The last joint of a robot arm ends in a reducer that sticks out of the wrist casting. This part covers it and takes the heads of the screws that hold the reducer. Distances are from the reducer's fixed front face, forward positive.
- Fixed ring: 110 mm outside. Eight M4 screws on a 101 mm circle pass through it into the wrist.
- Two more M4 heads stand on that face, on the same circle.
- A turning ring, 86 mm across, projects to +10 mm. The tool flange follows: 90 mm across to +14 mm, then 100 mm.
- The wrist casting, 128 mm across, ends at −14 mm.
- The joint's peak torque is 178 N m, held by the screws' clamping.
- Swarf and oil mist outside.
- 500 a year.

Every surface is round, so the ring is turned from aluminium tube, then drilled and painted. The bore, the face that stops on the reducer and the seats of the screw heads are masked and stay bare: paint would fill the bore's 0.05 mm a side, and would creep under the screws and loosen them.

It slips over the fixed ring with a 110.1 mm bore and stops on its front face. It starts 1 mm ahead of the wrist casting and ends at +12 mm, 2 mm short of the flange's 100 mm rim. Round the turning parts it leaves 0.5 mm a side, a narrow gap for swarf to find.

The outside is 125 mm across, then 119 mm toward the tool, with a 3 mm chamfer at the end.

The eight screw heads sink 7 mm and press on 5 mm of metal. To hold 178 N m at a friction of 0.15, each screw must clamp 178 / (8 x 0.15 x 0.0505) = 2.9 kN. A torque wrench strays by about a quarter, so they are drawn to 4 kN: 3 kN at the least, 5 kN at the most. Under a 7 mm head on a 4.5 mm hole 5 kN is 221 MPa, which 6061-T6 bears, as it yields at 240 MPa. Two 8 mm through holes clear the other two heads.

The part in build123d (millimetres):

```python
"""Nose ring. z = 0 lies 26 mm behind the reducer's fixed front face; +z is forward."""

import math
from types import SimpleNamespace as Sizes
from build123d import *

CLEAR = {2.5: 2.7, 3: 3.4, 4: 4.5, 5: 5.5, 6: 6.6, 8: 9}
HEAD = {2.5: 4.5, 3: 5.5, 4: 7, 5: 8.5, 6: 10, 8: 13}  # ISO 4762
LEAD_IN = 0.5
TRACK_RELIEF = 0.1


def actuator(**given):
    a = Sizes(**given)
    a.floor = STACK_TOP + a.coil + COIL_CLEAR - COIL_NEST
    a.shim_seat = a.floor + a.bearing_w + SHIM_T
    a.seal_seat = a.shim_seat + SEAL_WEB
    a.bearing_seat = a.seal_seat + a.seal_w + 0.5
    a.boss_top = a.bearing_seat + a.bearing_w
    a.collar_top = a.boss_top + 1 + a.collar
    a.face = a.flange + a.reducer  # front of the turning ring
    a.out = a.face + a.cover
    a.heads = a.flange + a.ring + a.mount_screw[0] + 2
    a.stack_end = STACK_TOP - a.stack
    a.brake_top = a.stack_end - a.coil - 1.5
    a.core_top = a.brake_top - 3 * a.plate - 0.5
    a.frame_end = a.core_top - SPIGOT
    a.brake_end = a.brake_top - a.brake
    a.dust_seat = a.brake_end + 2.5 + DUST_SEAL_W
    a.rear = a.brake_end - CAP_DEPTH
    a.hub_end = a.rear + CAP_WALL + 1
    a.shaft_end = a.hub_end + HUB_STOP
    a.yoke_end = a.brake_top - 2 * a.plate - 1.5
    a.seat_end = a.yoke_end - SNAP_GROOVE - SNAP_LAND
    a.drive_d, a.drive_flats, a.hub_d = a.brake_bore - 2, a.brake_bore - 5, a.hub_seat + 6
    a.track = a.journal - TRACK_RELIEF
    a.frame_spigot, a.cover_spigot = a.flex + 8, a.flex + 1
    a.nose = a.face - SPIGOT + a.seal_w + 0.5
    a.seal_floor = a.nose + 0.5
    a.o_ring, a.output_o_ring = a.spline - 4, a.flex + 3  # each inside its bolt circle
    a.bush_seat = a.rear + CAP_WALL
    a.tube_start, a.tube_end = a.bush_seat, a.seal_floor + TUBE_SEAT
    a.tube_bore, a.tube_spigot = a.tube - 2 * TUBE_WALL, a.tube - 1
    a.lead_r = a.stator / 2 - a.coil + 0.5
    return a


STACK_TOP = -2
SPIGOT = 1.5
COIL_NEST = 2
SEAL_WEB = 1
DUST_SEAL_W = 4
COIL_CLEAR = 2
SHIM_T = 0.5
SNAP_GROOVE = 1.6
SNAP_LAND = 1.6
TUBE_WALL = 1.5
TUBE_SEAT = 7
CAP_DEPTH = 11.5
CAP_WALL = 1.5
UNIT_ANGLES = (0, 180)
HUB_STOP = 3.6
SMALL = actuator(
    name="Small", gear=25, ratio=80, rated=72, peak=178, torque=1.3, brake_torque=2.6, amps=2, wire="AWG22", plug="Micro-Fit 2x4", lead_d=4,
    od=110, flange=7, body=92, seat=10, mount_circle=101, mount_angles=[22.5 + 45 * k for k in range(8)], mount_screw=(4, 35), unit_screw=(4, 25),
    ring=19, reducer=29, spline=86, flex=62, out_circle=75, out_angles=range(0, 360, 30), out_screw=(5, 20), cover=6, pilot=52, web=7, dowel=(4, 16), out_dowel=(285,), cover_angles=(15, 195),
    bore=28, journal=35, bearing="6807", bearing_d=47, bearing_w=7, seal_d=42, seal_w=4, collar=4, plug_circle=43, plug_screw=(3, 8), tube=26,
    yoke_seat=33, press=0.025, hub_seat=32, stator=78, stack=14, gap_d=58, coil=4, nest=10, rotor_bore=48, brake=16, brake_bore=42, plate=2, brake_circle=84.5, brake_screw=(3, 10),
    grams=dict(flexspline=580, spline=500, wave=85, stator=310, rotor=80, brake=400, coil=45, disc=22, inner=11, outer=18, poles=11, snap=2.7))
NECK_D = 90
NOSE_START, NOSE_END, NOSE_D, NOSE_SEAT = 13, 38, 125, 5
DOWN = (Align.CENTER, Align.CENTER, Align.MAX)


def polar(d, angles):
    return [(d / 2 * math.cos(math.radians(t)), d / 2 * math.sin(math.radians(t))) for t in angles]


def spots(points, z=0, on=Location(), turn=Location()):
    return [on * Pos(x, y, z) * turn for x, y in points]


def nearest(sketch, x, y):
    return sketch.vertices().sort_by_distance((x, y, 0))[0]


def polygon(points):
    """A face through (x, y) or (x, y, corner radius)."""
    with BuildSketch(mode=Mode.PRIVATE) as shape:
        with BuildLine():
            Polyline(*[p[:2] for p in points], close=True)
        make_face()
        for x, y, radius in (p for p in points if len(p) == 3):
            fillet(nearest(shape, x, y), radius)
    return shape.sketch


def chamfered(points):
    """The outline with each corner (r, z, chamfer) cut off."""
    out = []
    for before, here, after in zip(points[-1:] + points, points, points[1:] + points[:1]):
        for other in (before, after) if len(here) == 3 else ():
            share = here[2] / math.dist(here[:2], other[:2])
            out.append((here[0] + (other[0] - here[0]) * share, here[1] + (other[1] - here[1]) * share))
        if len(here) == 2:
            out.append(here)
    return out


def turn(profile, on=Location(), mode=Mode.ADD):
    """Revolves the (r, z) outline about the z of 'on'."""
    revolve(on * (Plane.YZ * polygon(profile)), Axis.Z.located(on), mode=mode)


def drill(places, d, depth):
    with Locations(*places):
        Cylinder(d / 2, depth, align=DOWN, mode=Mode.SUBTRACT)


def nose_ring_profile():
    a = SMALL
    return chamfered([(a.od / 2 + 0.05, NOSE_START, LEAD_IN), (NOSE_D / 2, NOSE_START, 0.5), (NOSE_D / 2, NOSE_END - 13), (NOSE_D / 2 - 3, NOSE_END - 10),
                      (NOSE_D / 2 - 3, NOSE_END, 3), (NECK_D / 2 + 0.5, NOSE_END, 0.3), (NECK_D / 2 + 0.5, a.face - 1),
                      (a.spline / 2 + 0.5, a.face - 1), (a.spline / 2 + 0.5, a.flange + a.ring), (a.od / 2 + 0.05, a.flange + a.ring)])


a = SMALL
with BuildPart() as ring:
    turn(nose_ring_profile())
    screws, depth = spots(polar(a.mount_circle, a.mount_angles), NOSE_END), NOSE_END - a.flange - a.ring
    drill(screws, HEAD[4] + 1, depth - NOSE_SEAT)
    drill(screws, CLEAR[4], depth)
    drill(spots(polar(a.mount_circle, UNIT_ANGLES), NOSE_END), HEAD[4] + 1, depth)

result = ring.part
```
